Close the lower rear of a large 3D printer, where heater boxes with mains voltage stand just inside. Heights are from the floor. The frame's outer face is flat and 2,100 mm long. A base beam covers 30 to 110 mm and a rail 730 to 810 mm, with posts 80 mm wide at both ends. Two uprights of the same width stand between, 80 mm to the left and 640 mm to the right of the middle, seen from outside. Slots for M5 nuts run along the beam at 50 mm and along the rail at 750 mm; bolt heads lie sunk at 90 mm and should be hidden. A window and another cover begin at 771 mm. The piece bears only the push of a hand, and one person should be able to lift it off for service. We build 40 a year.

One sheet over the whole field hides the bolts and leaves no joint in front of the mains parts. It measures 2,100 x 739 mm and ends at 769 mm, which leaves a 2 mm gap to the covers above.

For one person to handle it, weight counts. In 1.5 mm aluminium 5052 it weighs 2.1 x 0.739 x 1.5 x 2.68 = 6.2 kg; steel of that thickness would come to 18 kg. The uprights back the sheet, so the largest free field is about 850 x 620 mm. It will still drum a little when knocked, which I accept.

Eight 5.5 mm holes follow the two slots, four in each, 620 mm apart. The lower row lies at 50 mm, well clear of the sunken bolts.

The sheet is laser-cut flat, with no folds, since the frame holds it straight. Its edges are broken, because people will grip them, and it is powder coated.

CAD program (build123d, mm):

```python
"""Rear panel."""

from build123d import *

WIDTH, LENGTH, HEIGHT = 1530, 2100, 2350
CELL = 40
BEAM = 2 * CELL
SIDE, END = WIDTH / 2, LENGTH / 2
INNER_X, INNER_Y = SIDE - BEAM, END - BEAM
SLOT_X, SLOT_Y = INNER_X + CELL / 2, INNER_Y + CELL / 2  # inner slots of posts and beams
OUTER_X, OUTER_Y = SIDE - CELL / 2, END - CELL / 2  # outer slots
UNDERSIDE, GANTRY_TOP = 30, 1570
FLOOR, GANTRY = UNDERSIDE + BEAM, GANTRY_TOP - BEAM
BASE_Z, GANTRY_Z, ROOF_Z = UNDERSIDE + CELL, GANTRY + CELL, HEIGHT - CELL / 2
REAR_RAIL_Z = 770
UPRIGHT_Y = (-80, 640)
BEARER_Y = (-700, -420, -140, 140, 420, 700)
CORNER_LONG = 180
CORNER_TAB = 65
PANEL_T = 1.5
SEAM_GAP = 2
FINE = 1.5
PITCH = {3: 0.5, 4: 0.7, 5: 0.8, 6: 1, 8: 1.25, 12: 1.75, 24: FINE}
REAM_STOCK = 0.2
REAM_RUN_OUT = 1.5
CLEAR = {3: 3.4, 4: 4.5, 5: 5.5, 6: 6.6, 8: 9}
X, Y, Z = Vector(1, 0, 0), Vector(0, 1, 0), Vector(0, 0, 1)
BOTH = (-1, 1)
UP = (Align.CENTER, Align.CENTER, Align.MIN)
CUT = Mode.SUBTRACT


def at(point, out=Z, along=None):
    """A place whose z points out of a face, and whose x runs along it."""
    return Location(Plane(Vector(point), along or (Y if abs(out.X) > 0.9 else X), out))


def level(points, z, out=Z):
    return [at((x, y, z), out) for x, y in points]


def span(size, middle=0):
    return (middle - size / 2, middle + size / 2)


def disc(d, z, middle=(0, 0), mode=Mode.ADD):
    with Locations((*middle, min(z))):
        Cylinder(d / 2, abs(z[1] - z[0]), align=UP, mode=mode)


def prism(points, z, r=0, mode=Mode.ADD):
    """An outline (x, y, or x, y, corner radius) drawn up between two heights."""
    with BuildSketch(Plane.XY.offset(z[0]), mode=Mode.PRIVATE) as plan:
        Polygon(*[p[:2] for p in points], align=None)
        for p in points:
            if radius := p[2] if len(p) > 2 else r:
                fillet(plan.vertices().sort_by_distance((*p[:2], 0))[0], radius)
    extrude(plan.sketch, z[1] - z[0], dir=Z, mode=mode)


def hole(spots, d, depth, tap=False, blind=False, sink=0, head=None, ream=False):
    """Drilled holes. sink: a countersink's diameter; head: a counterbore's diameter and depth."""
    core, deep = (d - PITCH[d], depth + 3 * PITCH[d]) if tap else (round(d - REAM_STOCK, 1), depth + REAM_RUN_OUT) if ream else (d, depth)
    mouth = [(sink / 2, 0), (d / 2, (d - sink) / 2)] if sink else [(head[0] / 2, 0), (head[0] / 2, -head[1]), (d / 2, -head[1])] if head else [(d / 2, 0)]
    floor = [*([(core / 2, -depth), (core / 2, -deep)] if tap or ream else []), (0, -deep - 0.3 * core)] if blind else [(0, -depth)]
    with BuildPart(mode=Mode.PRIVATE) as drill:
        turned([(0, 0), *mouth, (d / 2, -depth), *floor])
    with Locations(*spots):
        add(drill.part, mode=CUT)


def turned(profile, mode=Mode.ADD):
    """A profile (radius, z) revolved about z."""
    with BuildSketch(Plane.XZ, mode=Mode.PRIVATE) as half:
        Polygon(*profile, align=None)
    revolve(half.sketch, Axis.Z, mode=mode)


def panel(outline, t, screws, d=CLEAR[5], r=2, ports=()):
    """A flat piece with screw holes and larger round ports (diameter, x, y)."""
    with BuildPart() as sheet:
        prism(outline, (0, t), r)
        for port_d, x, y in ports:
            disc(port_d, (0, t), (x, y), CUT)
        if screws:
            hole(level(screws, t), d, t)
    return sheet.part


def corners(x, y):
    return [(x[0], y[0]), (x[1], y[0]), (x[1], y[1]), (x[0], y[1])]


def cells(count, cell=CELL):
    return [(k - (count - 1) / 2) * cell for k in range(count)]


def hood_edge(edge):
    """A hood pane's outer edge, stepped round the corner plate."""
    steps = [(edge - CORNER_LONG - 2, GANTRY, GANTRY_TOP + 2), (edge - CELL - 2, GANTRY_TOP + 2, GANTRY_TOP + CORNER_TAB + 2), (edge, GANTRY_TOP + CORNER_TAB + 2, HEIGHT)]
    return [(x, z) for x, *heights in steps for z in heights]


SKINS = {
    "Hood pane": (
        [(SEAM_GAP / 2, GANTRY), *hood_edge(END), (SEAM_GAP / 2, HEIGHT)],
        [(25, GANTRY_Z - 20, 0), (25, GANTRY_Z + 20, 0), (640, GANTRY_Z - 20, 0), (25, ROOF_Z, 0), (520, ROOF_Z, 0), (OUTER_Y, 2270, 1), (OUTER_Y, 1700, 1)]),
    "Far hood pane": (
        [(s * x, z) for s in BOTH for x, z in hood_edge(SIDE)[::s]],
        [(0, GANTRY_Z + 20, 0), *[(s * x, z, upright) for s in BOTH for x, z, upright in ((400, ROOF_Z, 0), (OUTER_X, 2270, 1), (OUTER_X, 1700, 1))]]),
    "Far window": (corners((1, SIDE), (FLOOR + 1, GANTRY - 1)), [(x, z, 1) for x in (CELL / 2, SLOT_X) for z in (150, 800, 1450)]),
    "Rear window": (
        corners((-END, UPRIGHT_Y[0] - 2), (REAR_RAIL_Z + 1, GANTRY - 1)),
        [(y, z, 1) for y in (-SLOT_Y, UPRIGHT_Y[0] - 20) for z in (850, 1450)] + [(-545, REAR_RAIL_Z + 20, 0)]),
    "Rear panel": (
        corners(span(LENGTH), (UNDERSIDE, REAR_RAIL_Z - 1)),
        [(y, z, 0) for y in (-930, -310, 310, 930) for z in (BASE_Z - 20, REAR_RAIL_Z - 20)]),
    "Feed panel": (
        corners((UPRIGHT_Y[1] + 2, END), (REAR_RAIL_Z + 1, GANTRY - 1)),
        [(y, z, 1) for y in (UPRIGHT_Y[1] + 20, SLOT_Y) for z in (830, 1040)]),
    "Roof panel": (
        corners(span(WIDTH), (1, END)),
        [(s * OUTER_X, y, 1) for s in BOTH for y in (60, 520, 950)] + [(0, 60, 1), (0, 950, 1)]),
    "Floor panel": (
        [(1, -1005), (503, -1005), (503, -885), (722, -885), (722, 885), (503, 885), (503, 1005), (1, 1005)],
        [(20, y, 0) for y in (-SLOT_Y, *BEARER_Y, SLOT_Y)] + [(x, s * SLOT_Y, 0) for s in BOTH for x in (245, 470)] + [(SLOT_X, s * 230, 1) for s in BOTH]),
    "Gantry fascia": (corners(span(WIDTH - 2 * CORNER_LONG - 2), (GANTRY, GANTRY_TOP)), [(x, GANTRY_Z + c, 0) for x in (-568, 0, 568) for c in cells(2)]),
    "End plinth": (corners(span(WIDTH), (UNDERSIDE, FLOOR)), [(x, BASE_Z - 20, 0) for x in (-640, 0, 640)]),
    "Front plinth": (corners(span(LENGTH), (UNDERSIDE, FLOOR)), [(x, BASE_Z - 20, 0) for x in (-930, -310, 310, 930)]),
}
name = "Rear panel"
t = PANEL_T
d = CLEAR[5]
r = 2
ports = ()

outline, screws = SKINS[name]

result = panel(outline, t, [s[:2] for s in screws], d, r, ports)
```
